- Closes the gear box behind a launcher's pan bearings, carries the pan motor and holds a catch net.
- Datum: pan axis and housing floor; y rearward, z up.
- Housing box: x ±37, rear y = 113, rim z = 62. Four posts, 7.2 mm across, tops at z = 66.5, at (±31, 78) and (±31, 98), for 2.9 mm screws.
- Gears below reach z = 62.2, and the motor pinion's hub z = 65. A 110 mm turntable turns at z = 65 to 71, and the body on it sweeps above z = 71.
- Motor gearbox on top at (0, 95): 22 mm pilot, four M3 on a 28 mm circle. Its pinion must run 34 mm from an idler at (0, 61). 0.4 kg, 0.7 N m.
- Motor cover on top: two 2.9 mm screws from below at (±16, 127). Motor lead at (23, 100).
- Net frame: upright plug 52 × 25 mm, 60 long, centred at (0, 166.5), top entry.
- 3,000 a year.

Gear centres come first. Two shallow cups under the lid fit over the rear posts, one round and one slotted toward it. They place the motor's pilot hole without adjustment, and the slot absorbs differences in shrinkage. Glass-filled nylon keeps the 3 mm top stiff under the motor's torque.

The top lies at z = 69.5: 1.5 mm below the sweeping body and well over the gears. A skirt with 2.5 mm walls drops to z = 56, outside the box's rim, so dust has no straight way in at the sides. At the rear the skirt stands well behind the box, and alone it would leave a slot 4.5 mm high open between the box's rim and the lid's underside. A rib closes it: it runs from side wall to side wall, 0.4 mm behind the rim, and hangs down to z = 56. It is 1.6 mm thick at its foot and 2 mm at its root, so that the 3 mm top sinks little over it. At the box's rounded corners a gap of up to 3 mm stays, but it opens downward, and dust must climb 6 mm there to pass the rim. In front, a round cut-out of 115 mm clears the turntable. Its edge leans 4°, so that the mould's halves shut on a slope instead of scraping.

Behind the box the same moulding deepens into the net's socket. It is 54.4 × 27.4 mm at the mouth and 53 × 26 mm at its floor, 65.5 mm down. The core's draft makes the difference, and the plug fits throughout. Behind the skirt the upper mould half forms the socket's outer walls above z = 56, and they narrow upward by 0.6°. Inside the skirt, from z = 56 to 66.5, the lower half forms them, so there they widen upward by 1°. The same lean as behind the skirt would be an undercut of 0.11 mm a side over these 10.5 mm, on which the lower half drags.

The model, in CadQuery:

```python
"""Swivel lid."""

from math import copysign, cos, radians, sin, tan
import cadquery as cq

DRAFT = 1
WALL = 2.5
CORNER = 1.2
SHUT_OFF = 4
SPIGOT_PLAY = 0.12  # across, where a moulded spigot locates another piece
CLEAR = {2.2: 2.6, 2.9: 3.4, 3: 3.4, 3.5: 4, 4: 4.5, 4.2: 4.7, 4.8: 5.5, 5: 5.5}
SWIVEL_WALL = 3
PAN_MODULE = 1
PAN_TEETH = 72
IDLER_TEETH = 50
PAN_PINION_TEETH = 18
IDLER_Y = PAN_MODULE * (PAN_TEETH + IDLER_TEETH) / 2
STEPPER_Y = IDLER_Y + PAN_MODULE * (IDLER_TEETH + PAN_PINION_TEETH) / 2
TURNTABLE_D = 110
LID_TOP, LID_SKIRT, LID_HALF, LID_REAR, LID_T = 69.5, 56, 40, 160, 3
LID_RIB = (113.5, 115.1)  # front and rear y at its foot, just behind the gear box
NET_SOCKET = (30, 150, 183)  # half width, front y, rear y
LID_SCREWS = [(x, y) for y in (78, 98) for x in (-31, 31)]
LID_CUPS, LID_CUP_SLOT = LID_SCREWS[2:], 1
LID_POST_D = 8.5
MOTOR_COVER_SCREWS = [(-16, 127), (16, 127)]
STEPPER_PCD = 28
STEPPER_PILOT = 22
STEPPER_LEAD_AT = (23, 100)


def rect(x0, x1, y0, y1, r):
    return [(x0, y0, r), (x1, y0, r), (x1, y1, r), (x0, y1, r)]


def polar(r, angle, at=(0, 0)):
    return at[0] + r * cos(radians(angle)), at[1] + r * sin(radians(angle))


def turns(corners):
    """Each corner with its radius and the directions of the sides that reach and leave it."""
    points = [cq.Vector(x, y) for x, y, _ in corners]
    for k, point in enumerate(points):
        yield point, corners[k][2], (point - points[k - 1]).normalized(), (points[(k + 1) % len(points)] - point).normalized()


def outline(corners, z):
    """A wire of straight sides and tangent arcs, from corners (x, y, radius) counter-clockwise."""
    path = cq.Workplane("XY", origin=(0, 0, z))
    for k, (point, r, come, go) in enumerate(turns(corners)):
        half = come.getAngle(go) / 2
        reach = r * tan(half)
        start, end = point - come * reach, point + go * reach
        middle = point + (go - come).normalized() * (r / cos(half) - r)
        path = path.lineTo(start.x, start.y) if k else path.moveTo(start.x, start.y)
        path = path.threePointArc((middle.x, middle.y), (end.x, end.y))
    return path.close().val()


def inset(corners, by):
    moved = []
    for point, r, come, go in turns(corners):
        spot = point + cq.Vector(-come.y - go.y, come.x + go.x) * (by / (1 + come.dot(go)))
        moved.append((spot.x, spot.y, r - copysign(1, come.cross(go).z) * by))
    return moved


def drafted(corners, z0, z1, draft=DRAFT, edge=0):
    """A solid that narrows from z0 to z1 by its draft, with its far edge rounded."""
    far = inset(corners, abs(z1 - z0) * tan(radians(draft)))
    solid = cq.Workplane(obj=cq.Solid.makeLoft([outline(corners, z0), outline(far, z1)], True))
    return solid.faces(">Z" if z1 > z0 else "<Z").edges().fillet(edge) if edge else solid


def tapered(at, d, z0, z1, draft=DRAFT):
    """A round post that narrows from z0 to z1."""
    high = abs(z1 - z0)
    return cq.Workplane(obj=cq.Solid.makeCone(
        d / 2, d / 2 - high * tan(radians(draft)), high, cq.Vector(*at, z0), cq.Vector(0, 0, copysign(1, z1 - z0))))


LID = rect(-LID_HALF, LID_HALF, 30, LID_REAR, 6)
NET = rect(-NET_SOCKET[0], NET_SOCKET[0], *NET_SOCKET[1:], 3)
ROOM_HALF, ROOM_REAR = LID_HALF - WALL, LID_REAR - WALL
GEAR_ROOM = rect(-ROOM_HALF, ROOM_HALF, 30 + WALL, LID_RIB[0], 3.5)
REAR_ROOM = [(-ROOM_HALF, LID_RIB[1], 2), (ROOM_HALF, LID_RIB[1], 2), (ROOM_HALF, ROOM_REAR, 3.5), (NET_SOCKET[0], ROOM_REAR, 2),
             *NET[1::-1], (-NET_SOCKET[0], ROOM_REAR, 2), (-ROOM_HALF, ROOM_REAR, 3.5)]  # it goes round the front of the net's socket
STEPPER_SCREWS = [polar(STEPPER_PCD / 2, angle, (0, STEPPER_Y)) for angle in (45, 135, 225, 315)]


def make_swivel_lid():
    """Carries the stepper, and ends in the socket for the catch net's frame. Two cups, one of them slotted, locate it on the housing's posts."""
    under = LID_TOP - LID_T
    post = LID_POST_D - 2 * (under - 2.5 - SWIVEL_WALL + 1) * tan(radians(0.6))
    lid = drafted(LID, LID_SKIRT, LID_TOP, edge=1.5).union(drafted(NET, LID_SKIRT, LID_TOP, 0.6))
    for room in (GEAR_ROOM, REAR_ROOM):  # the rib stays between them, and all walls in them widen upward
        lid = lid.cut(drafted(room, LID_SKIRT, under, edge=CORNER))
    socket = [(x, y, CORNER + 0.8) for x, y, _ in inset(NET, SWIVEL_WALL - 0.2)]
    lid = (
        lid.union(drafted(NET, LID_SKIRT, 1, 0.6))
        .cut(drafted(socket, LID_TOP, 1 + SWIVEL_WALL, 0.6, CORNER))
        .cut(tapered((0, 0), TURNTABLE_D + 5, LID_TOP, LID_SKIRT, SHUT_OFF))
    )
    for at in LID_CUPS:
        lid = lid.union(tapered(at, post + 3.8, under, under - 2.5))
    seat = post + SPIGOT_PLAY
    cups = cq.Workplane("XY", origin=(0, 0, under - 2.5))
    lid = (
        lid.cut(cups.pushPoints(LID_CUPS[:1]).circle(seat / 2).extrude(2.5))
        .cut(cq.Workplane("XY", origin=(0, 0, under - 2.5)).pushPoints(LID_CUPS[1:]).slot2D(LID_CUP_SLOT + seat, seat).extrude(2.5))
    )
    return (
        lid.copyWorkplane(cq.Workplane("XY", origin=(0, 0, LID_TOP)))
        .pushPoints([(0, STEPPER_Y)]).hole(STEPPER_PILOT + SPIGOT_PLAY, LID_T)
        .pushPoints(STEPPER_SCREWS + LID_SCREWS + MOTOR_COVER_SCREWS).hole(CLEAR[3], LID_T)
        .pushPoints([STEPPER_LEAD_AT]).hole(6, LID_T)
    )


result = make_swivel_lid()
```
